Design a cover for the joint end of an exoskeleton link. It hides the link plate and still lets a fitter reach the screws that hold the link to its motor.

Datum: joint axis, Z outward from the plate's inner face, Y up the link.

- Plate 12 mm thick, rounded at 50 mm radius about the axis, 100 mm wide below it
- M3 threads in the plate at (±29, 35) and (±42, −36)
- A 44 mm disc and six cap screws (M5 on a 28 mm circle on the thigh, M4 on a 25 mm circle on the shank) go in and out with the cover fitted
- The next cover begins at Y −60.5; the plate runs on beneath it
- A 10 mm stop pin meets the plate's edge at (−52, −54) or, on the other leg, (52, −54), and reaches Z 8
- Keep below Z 55
- Knocks only, no working load; low mass
- Eight a year, for thighs and shanks, right and left

A deep, thin shell at eight a year suits printing in PA12 powder, which needs no tool and no draft.

The shell is 45 mm deep with a 53 mm radius and 1.2 mm walls. That leaves 1.8 mm round the plate's edge. A round well, 58 mm across, passes the 44 mm disc and a key for its screws; its 1.6 mm wall also stiffens the outer face.

Four columns, 9 mm across, stand on the plate, so tightening the M3 screws does not crush the thin face. The heads sink into counterbores.

The lower end is open for the plate. Notches on both sides clear the stop pin by 1 mm in height, and with the symmetrical outline they let one piece fit all four places. Three low ribs cross the face near the seam.

The model, in CadQuery:

```python
"""Head shell."""

import cadquery as cq

PLATE = 8
CLEAR = {3: 3.4, 3.5: 3.9, 4: 4.5, 5: 5.5, 10: 10.5}
COUNTERBORE = {3: 6.2, 3.5: 7.2, 4: 8}
REST_NOTCH = (-52, -54)
SHELL_R = 53
SHELL_DEEP = 45
SHELL_WALL = 1.2
SHELL_EDGE = 6
WELL_D = 58
SHELL_SEAM = -60
SHELL_SEAT = 37
HEAD_SCREWS = [(-29, 35), (29, 35), (-42, -36), (42, -36)]
RIB_PITCH, RIB_WIDE, RIB_HIGH, RIB_HALF = 7, 3.5, 0.8, 44
LINK_PLATE = 12
WALL = 1.6  # of hollow printed pieces


def level(z):
    return cq.Workplane("XY", origin=(0, 0, z))


def shell_screws(body):
    bosses = level(LINK_PLATE).pushPoints(HEAD_SCREWS).circle(9 / 2).extrude(SHELL_DEEP - 1 - LINK_PLATE)
    return (
        body.union(bosses)
        .copyWorkplane(level(SHELL_DEEP))
        .pushPoints(HEAD_SCREWS)
        .cboreHole(CLEAR[3], COUNTERBORE[3], SHELL_DEEP - SHELL_SEAT)
    )


def shell_ribs(body, first, count, screws):
    """Across the outer face; they stop short of the screws."""
    for k in range(count):
        y = first - k * RIB_PITCH
        length = 2 * (RIB_HALF - 7 * any(abs(y - at) < 6 for _, at in screws))
        body = body.union(level(SHELL_DEEP - 1).center(0, y).rect(length, RIB_WIDE).extrude(1 + RIB_HIGH))
    return body


def shell_room(inner, seam, r):
    return (
        cq.Workplane("XY")
        .moveTo(-inner, 0)
        .lineTo(-inner, seam + r)
        .tangentArcPoint((-inner + r, seam), relative=False)
        .lineTo(inner - r, seam)
        .tangentArcPoint((inner, seam + r), relative=False)
        .lineTo(inner, 0)
        .threePointArc((0, inner), (-inner, 0))
        .close()
        .extrude(SHELL_DEEP - SHELL_WALL)
        .faces(">Z")
        .edges()
        .fillet(SHELL_EDGE - SHELL_WALL)
    )


def make_head_shell():
    inner = SHELL_R - SHELL_WALL
    body = (
        cq.Workplane("XY")
        .moveTo(-SHELL_R, 0)
        .lineTo(-SHELL_R, SHELL_SEAM)
        .lineTo(SHELL_R, SHELL_SEAM)
        .lineTo(SHELL_R, 0)
        .threePointArc((0, SHELL_R), (-SHELL_R, 0))
        .close()
        .extrude(SHELL_DEEP)
        .faces(">Z")
        .edges("not <Y")
        .fillet(SHELL_EDGE)
    )
    body = body.cut(shell_room(inner, SHELL_SEAM + SHELL_WALL, 4))
    body = body.cut(level(0).center(0, SHELL_SEAM / 2).rect(2 * inner, -SHELL_SEAM).extrude(LINK_PLATE))

    x, y = REST_NOTCH
    body = body.cut(level(0).pushPoints([(x, y + 2), (-x, y + 2)]).rect(16, 16).extrude(PLATE + 1))

    body = body.union(level(LINK_PLATE + 1).circle(WELL_D / 2 + WALL).extrude(SHELL_DEEP - LINK_PLATE - 2))
    well = (
        cq.Workplane("XZ")
        .polyline([
            (0, 0),
            (WELL_D / 2, 0),
            (WELL_D / 2, SHELL_DEEP - 1.5),
            (WELL_D / 2 + 1.5, SHELL_DEEP),
            (0, SHELL_DEEP),
        ])
        .close()
        .revolve(360, (0, 0, 0), (0, 1, 0))
    )
    body = body.cut(well)

    body = shell_screws(body)
    return shell_ribs(body, -41, 3, HEAD_SCREWS)


result = make_head_shell()
```
